This is the first sheet in the stack of one stator tooth; twelve teeth, 30° apart, close into a ring inside an 89 mm housing bore that is shrunk on by 0.1 mm. Measured from the shaft's axis, the ring's bore is 52 mm across. The coil lies between 28.4 and 38.2 mm out, its wires starting 4.25 mm either side of the tooth's middle line with 0.25 mm of insulation inside them. The next sheet has two pegs, 1.52 mm across and 0.2 mm high, on the middle line at 29.5 and 36.5 mm. An insulating cap has a 1.84 mm peg at 40.6 mm, and one tooth of the ring takes a radial 3 mm pin that reaches in to 43 mm. The flux alternates at 333 Hz. The previous finished stack must come away freely from this sheet. We need 144,000 a year.

At 333 Hz the loss in the iron decides the sheet, so it is 0.35 mm M270-35A, blanked in a progressive die. The tooth is 8 mm wide, which leaves the 0.25 mm for insulation under the wire. Its yoke narrows to 4.7 mm at the joints. Neighbouring teeth peak a third of a period apart, so the yoke carries up to 1/√3, or 0.58, of a tooth's flux; that takes 4.6 mm at the tooth's flux density, so the yoke is just wide enough and must not get narrower. The back is cut to 89.1 mm, which gives the shrink fit.

A 1.6 mm round tongue on one edge and a groove 0.06 mm wider on the other line up neighbouring teeth. A 2 mm hole takes the cap's peg, and a 3.2 mm groove in the back clears the pin.

Two 1.5 mm holes are pierced right through. They grip the next sheet's pegs by 0.02 mm, and because this sheet has no pegs of its own, nothing ties it to the stack before.

CAD program (CadQuery, mm):

```python
"""Stator end lamination."""

import math
import cadquery as cq

DOWEL_D = 3
STATOR_BORE = 89
LAMINATION_T = 0.35
TEETH, STATOR_ID = 12, 52
SHRINK_FIT = 0.1
TOOTH_W, TOOTH_TIP, SLOT_IN, SLOT_OUT = 8, (6, 26.7), 28, 38.5
TONGUE_R, TONGUE_D, PEG_R, PEG_D = 42.2, 1.6, 40.6, 2
BACK_GROOVE_W, BACK_GROOVE_R = DOWEL_D + 0.2, 42.8  # the winder holds the tooth by it; the lowest takes the stator pin
INTERLOCK_D = 1.5
TOOTH_INTERLOCKS = [(0, 29.5), (0, 36.5)]  # on the tooth's middle line, so that they enclose no flux


def polar(radius, angle):
    return radius * math.cos(math.radians(angle)), radius * math.sin(math.radians(angle))


def both_sides(half):
    return half + [(-x, y) for x, y in reversed(half)]


def corner_edges(body, corners):
    """The upright edges at the (x, y) corners and at their mirror images."""
    return body.edges("|Z").filter(
        lambda e: any(math.hypot(abs(e.Center().x) - x, e.Center().y - y) < 0.001 for x, y in corners)
    )


def stator_sheet():
    edge = 90 - 180 / TEETH
    slope = math.tan(math.radians(180 / TEETH))
    half = [(TOOTH_TIP[0] - 3 * slope, TOOTH_TIP[1] - 3), TOOTH_TIP, (TOOTH_W / 2, SLOT_IN), (TOOTH_W / 2, SLOT_OUT),
            (SLOT_OUT * slope, SLOT_OUT), polar(STATOR_BORE, edge)]
    tooth = cq.Workplane("XY").polyline(both_sides(half)).close().extrude(LAMINATION_T)
    tooth = corner_edges(tooth, [TOOTH_TIP]).fillet(0.3)
    tooth = corner_edges(tooth, [(TOOTH_W / 2, SLOT_IN), (TOOTH_W / 2, SLOT_OUT)]).fillet(0.4)

    ring = (
        cq.Workplane("XY")
        .circle((STATOR_BORE + SHRINK_FIT) / 2)
        .circle(STATOR_ID / 2)
        .extrude(LAMINATION_T)
    )
    tongue = cq.Workplane("XY").pushPoints([polar(TONGUE_R, 180 - edge)]).circle(TONGUE_D / 2).extrude(LAMINATION_T)
    back_groove = (
        cq.Workplane("XY", origin=(0, BACK_GROOVE_R, 0))
        .box(BACK_GROOVE_W, 4, LAMINATION_T, centered=(True, False, False))
        .edges("|Z")
        .fillet(0.3)
    )
    return (
        tooth.intersect(ring)
        .union(tongue)
        .pushPoints([polar(TONGUE_R, edge)])
        .circle(TONGUE_D / 2 + 0.03)
        .cutBlind(LAMINATION_T)
        .pushPoints([(0, PEG_R)])
        .circle(PEG_D / 2)
        .cutBlind(LAMINATION_T)
        .cut(back_groove)
    )


result = (
    stator_sheet()
    .pushPoints(TOOTH_INTERLOCKS)
    .circle(INTERLOCK_D / 2)
    .cutBlind(LAMINATION_T)
)
```
